The tilting gripper hangs in a folded bracket that is open on two sides. We want a second piece nested inside it, to double the sheet under the screw heads and to shield the air tube and sensor lead on the open sides.

Datum is the underside of the outer bracket's top. Its legs stand 46 mm apart inside, with 2 mm bend radii, and its top is 50 mm long toward the open sides. Four M4 screws pass at ±13.5 mm both ways, heads below. Tube and lead come through a 25 mm opening in the middle.

Underneath, the gripper flange tilts 10° each way. It sweeps out to 21 mm from the middle toward the open sides and rises to 21 mm below the datum. The screws carry a bending load of up to 13.9 N m from the gripper. 300 a year.

A U of 2 mm DC01 sheet, lasered and folded, turned a quarter against the outer bracket so that its legs close the open sides.

It is 42 mm wide, which leaves 2 mm to each outer leg and so clears the bend radii; otherwise the tops would not lie flat together. Over the legs it measures 50 mm, flush with the outer top. Inside that is 46, so the tilting flange passes with 2 mm on each side, and the legs can reach down beside it, to 26 mm below the datum.

The top repeats the four 4.5 mm holes and the 25 mm opening. Screw heads thus bear on 4 mm of steel in all. Each leg has two open slots, 5.5 wide and 11 long, and rounded corners. Zinc plating suits a part that is bare on every face.

The model, in CadQuery:

```python
"""Inner bracket, legs down. The datum, the underside of the outer bracket's top, lies at z = 38; the open sides look along x."""

import cadquery as cq

CLEARANCE = {3: 3.4, 4: 4.5, 5: 5.5, 6: 6.6}

BRACKET_W = 50
BRACKET_H = 40
BRACKET_T = 2
INNER_H = 28
ARM_PORTS = [(x, y) for x in (-13.5, 13.5) for y in (-13.5, 13.5)]

ARM_WAY = 25

half, wide, top, low = BRACKET_W / 2, BRACKET_W / 2 - 2 * BRACKET_T, BRACKET_H - BRACKET_T, BRACKET_H - INNER_H

inside = (
    cq.Workplane("XY")
    .box(2 * (half - BRACKET_T), 2 * wide + 2, top - BRACKET_T, centered=(True, True, False))
    .edges("|Y and >Z")
    .fillet(BRACKET_T)
)

slots = (
    cq.Workplane("YZ")
    .pushPoints([(-10, (low + 11) / 2), (10, (low + 11) / 2)])
    .rect(CLEARANCE[5], low + 11)
    .extrude(half, both=True)
    .edges("|X")
    .fillet(2.7)
)

bracket = (
    cq.Workplane("XY", origin=(0, 0, low))
    .box(2 * half, 2 * wide, top - low, centered=(True, True, False))
    .edges("|Y and >Z")
    .fillet(2 * BRACKET_T)
    .edges("|X and <Z")
    .fillet(3)
    .cut(inside)
    .cut(slots)
    .faces(">Z")
    .workplane(origin=(0, 0, top))
    .pushPoints(ARM_PORTS)
    .hole(CLEARANCE[4], BRACKET_T)
    .pushPoints([(0, 0)])
    .hole(ARM_WAY, BRACKET_T)
)

result = bracket
```
